In the middle of a wheeled cabinet, a steel deck lies 98 mm below the frame's top and carries a slewing drive. The open sides between deck and frame must be closed, so that hands and loose cables cannot pass from this well into the bays beside it.

The deck is 664 x 396 mm with 3 mm corner radii, and its centre is the datum. The opening in the frame above is 667 x 400 mm, about the same centre. Deck and walls are lowered through it as one unit, so nothing may stand out past the deck's edge. The drive needs all the room inside.

The walls carry no load beyond a knock from a tool. Oil mist and sand occur. We build 40 cabinets a year, with two equal pieces to each.

Two equal halves close the well, each a U that takes one long side and half of both short sides. A single ring would have to close on itself in the brake; a U of this size comes off it freely.

Each U is 664 mm wide outside with legs 198 mm long, so its outer faces lie flush with the deck's edge and the legs of both halves meet at mid-length. That keeps the 1.5 to 2 mm of clearance to the frame that lowering needs. The bends have an inside radius of 1.5 mm, which makes 3 mm outside and follows the deck's corners.

The height is 98 mm, level with the frame's top. With no load to carry, 1.5 mm DC01 is enough. It is cut by laser, folded, welded along the deck and painted black with it.

CAD program (build123d, mm):

```python
"""Well wall."""

from math import atan2, cos, degrees, dist, radians, sin, tan
from build123d import *

UP = (0, 0, 1)
TOP = 870
SKIN, LID_T = 1.5, 2
FRAME_HIGH = TOP - LID_T
DECK_Z = 760
DECK_W = 664
DECK_L = 396
DECK_T = 10
DECK_TOP = DECK_Z + DECK_T
WELL_WALL_LINE = [(-DECK_W / 2, 0), (-DECK_W / 2, -DECK_L / 2, SKIN), (DECK_W / 2, -DECK_L / 2, SKIN), (DECK_W / 2, 0)]


def polar(r, angle, origin=(0, 0)):
    return (origin[0] + r * cos(radians(angle)), origin[1] + r * sin(radians(angle)))


def heading(a, b):
    return degrees(atan2(b[1] - a[1], b[0] - a[0]))


def turn_at(a, b, c):
    """Degrees that the way a, b, c turns to the left at b."""
    return (heading(b, c) - heading(a, b) + 180) % 360 - 180


def banded(runs):
    """A face bounded by straight runs, with a tangent arc from each to the next."""
    with BuildSketch() as sketch:
        with BuildLine():
            for (start, end), (following, _) in zip(runs, runs[1:] + runs[:1]):
                Line(start, end)
                if dist(end, following) > 1e-6:
                    TangentArc(end, following, tangent=Vector(end) - Vector(start))
        make_face()
    return sketch.sketch


def rounded(corners):
    """A polygon of corners (x, y) or (x, y, radius)."""
    ring = list(zip(corners[-1:] + corners[:-1], corners, corners[1:] + corners[:1]))
    back = [b[2] * tan(radians(abs(turn_at(a, b, c))) / 2) if len(b) > 2 else 0 for a, b, c in ring]
    return banded([(polar(t, heading(b, c), b), polar(u, heading(c, b), c)) for (_, b, c), t, u in zip(ring, back, back[1:] + back[:1])])


def faces_of(line, t):
    """Right and left face of a strip t thick that lies left of line, whose corners are (x, y, inside radius)."""
    right, left = [line[0]], [polar(t, heading(*line[:2]) + 90, line[0])]
    for a, b, c in zip(line, line[1:], line[2:]):
        turn = turn_at(a, b, c)
        right.append((*b[:2], b[2] + t * (turn > 0)))
        left.append((*polar(t / cos(radians(turn / 2)), heading(a, b) + turn / 2 + 90, b), b[2] + t * (turn < 0)))
    return right + [line[-1]], left + [polar(t, heading(*line[-2:]) + 90, line[-1])]


def strip(line, t):
    """The section of a bent strip."""
    right, left = faces_of(line, t)
    return rounded(right + left[::-1])


with BuildPart() as part:
    extrude(strip(WELL_WALL_LINE, SKIN), FRAME_HIGH - DECK_TOP, dir=UP)

result = part.part
```
